Circuits and thin films are built on the front of this bare disc, which users later snap into square pieces. Take its centre and its back face as datums.

- Customers' tools fix it at 200 ± 0.2 mm across and 0.725 ± 0.020 mm thick.
- One rim notch, 1.00 to 1.25 mm deep and opening at 89 to 95°, seats a 3 mm pin on both straight flanks. Pieces must break along and across the notch axis.
- The rim slides in plastic cassette slots without chipping or shaving them.
- A vacuum chuck holds the back at 0.6 bar difference.
- The front must be flat to within 3 mm of the rim, also at the notch.
- It must be a p-type semiconductor that grows its own insulating oxide, and survive 1,100 °C, high vacuum and acid baths.
- The front needs 1 nm RMS; the back must look different.

We need 300,000 a year.

Silicon answers the electrical needs: it grows its own oxide, takes boron doping and melts only at 1,410 °C. A single crystal with a (100) front and its notch along <110> breaks into square pieces. Discs are wire-sawn from a notched ingot, edge-ground, lapped and etched dull; only the front and edge are then polished.

Silicon splits from nicks, so one edge profile follows the whole outline, notch included. A 0.25 mm nose runs tangent into 22° bevels. Straight bevels keep their angle as the faces are worked down. The profile is 0.48 mm wide, so the flat front starts 1.58 mm from the rim at the 1.10 mm notch.

The notch opens at 90°. Its 0.95 mm root is tighter than the pin's 1.5 mm radius, so the pin rests on the flanks and clears the bottom by 0.23 mm. The 0.6 mm shoulders exceed the profile's width, so the bevel turns them without pinching out.

The model, in CadQuery:

```python
"""Wafer. The etched back lies on z = 0; the polished (100) front looks up."""

from math import cos, radians, sin, tan
import cadquery as cq

DIAMETER = 200  # SEMI M1
THICKNESS = 0.725  # SEMI M1
BEVEL_ANGLE = 22  # to each face
NOSE_R = 0.25  # joins the two bevels
NOTCH_DEPTH = 1.1  # SEMI M1 allows 1.00 to 1.25; takes the 3 mm alignment pin
NOTCH_ANGLE = 90  # SEMI M1
ROOT_R = 0.95  # bottom of the notch, 0.9 to 1.0
SHOULDER_R = 0.6  # blends the notch into the rim
RADIUS = DIAMETER / 2
MID = THICKNESS / 2
NOSE_RISE = NOSE_R * cos(radians(BEVEL_ANGLE))
NOSE_WIDTH = NOSE_R * (1 - sin(radians(BEVEL_ANGLE)))
EDGE_WIDTH = NOSE_WIDTH + (MID - NOSE_RISE) / tan(radians(BEVEL_ANGLE))


def notched_disc(radius):
    """Outline of the wafer, or of its ingot. The notch points to +x, a <110> direction of the crystal."""
    apex = radius - NOTCH_DEPTH + ROOT_R - ROOT_R / sin(radians(NOTCH_ANGLE / 2))
    flank = 3 * NOTCH_DEPTH
    dx = flank * cos(radians(NOTCH_ANGLE / 2))
    dy = flank * sin(radians(NOTCH_ANGLE / 2))
    return (
        cq.Sketch()
        .circle(radius)
        .polygon([(apex, 0), (apex + dx, -dy), (apex + dx, dy), (apex, 0)], mode="s")
        .vertices(">X")
        .fillet(SHOULDER_R)
        .reset()
        .vertices("<X")
        .fillet(ROOT_R)
        .reset()
    )


outline = notched_disc(RADIUS)
wafer = cq.Workplane("XY").placeSketch(outline).extrude(THICKNESS)

# One edge profile, two bevels and a round nose, runs round the rim and through the notch
edge_cut = (
    cq.Workplane("XZ", origin=(-RADIUS, 0, MID))
    .moveTo(NOSE_WIDTH, NOSE_RISE)
    .lineTo(EDGE_WIDTH, MID)
    .lineTo(EDGE_WIDTH, THICKNESS)
    .lineTo(-NOSE_R, THICKNESS)
    .lineTo(-NOSE_R, -THICKNESS)
    .lineTo(EDGE_WIDTH, -THICKNESS)
    .lineTo(EDGE_WIDTH, -MID)
    .lineTo(NOSE_WIDTH, -NOSE_RISE)
    .threePointArc((0, 0), (NOSE_WIDTH, NOSE_RISE))
    .close()
    .sweep(wafer.faces(">Z").wires(), transition="transformed")
)

result = wafer.cut(edge_cut)
```
